A pack of sheets rests on 24 slender uprights while a carrying frame and a row of tines pass up and down between them. This part is 18 of the 24, so 720 a year.

The upright stands on a rib whose top is 280 above the floor, and the pack lies at 810. Datum is the middle of its foot. Tines run from front to rear on both sides, with 22 free between them, centred on the upright. Crossbeams of the carrying frame pass 60 ahead of the middle, and the tines' own beam, with its cables, 70 behind it.

The pack weighs 3,000 kg. It may lie unevenly, so allow twice the average load. A sheet being set down may push sideways, towards a tine, with 200 N; the upright must not touch the tine then.

The gap between tines decides the thickness. In 22 free, a 12 mm flat leaves 5 each side.

From front to rear there is more room, so the flat is 100 wide. That keeps 10 to the nearest crossbeam and spreads the pack's weight over a longer edge.

The average load is 29.4 / 24 = 1.23 kN, so I design for 2.5 kN. Fixed at the foot and free at the top, a 12 x 100 flat 530 high buckles at about 27 kN.

The sideways push of 200 N bends it by 3.3 mm, less than the 5 available, at 44 MPa. A 10 mm flat would bend 5.7 mm and leave only 0.3 of its 6 mm gap.

It is S235 flat bar, sawn square to 530, welded upright on the rib and painted.

The model, in FreeCAD:

```python
"""Cart pin."""

import FreeCAD as App
import Part
from FreeCAD import Vector

CART_RIB_TOP = 280
CART_PIN = Vector(12, 100, 810 - CART_RIB_TOP)

# The piece is built about its middle.
result = Part.makeBox(CART_PIN.x, CART_PIN.y, CART_PIN.z, CART_PIN * -0.5)
Part.show(result)
```
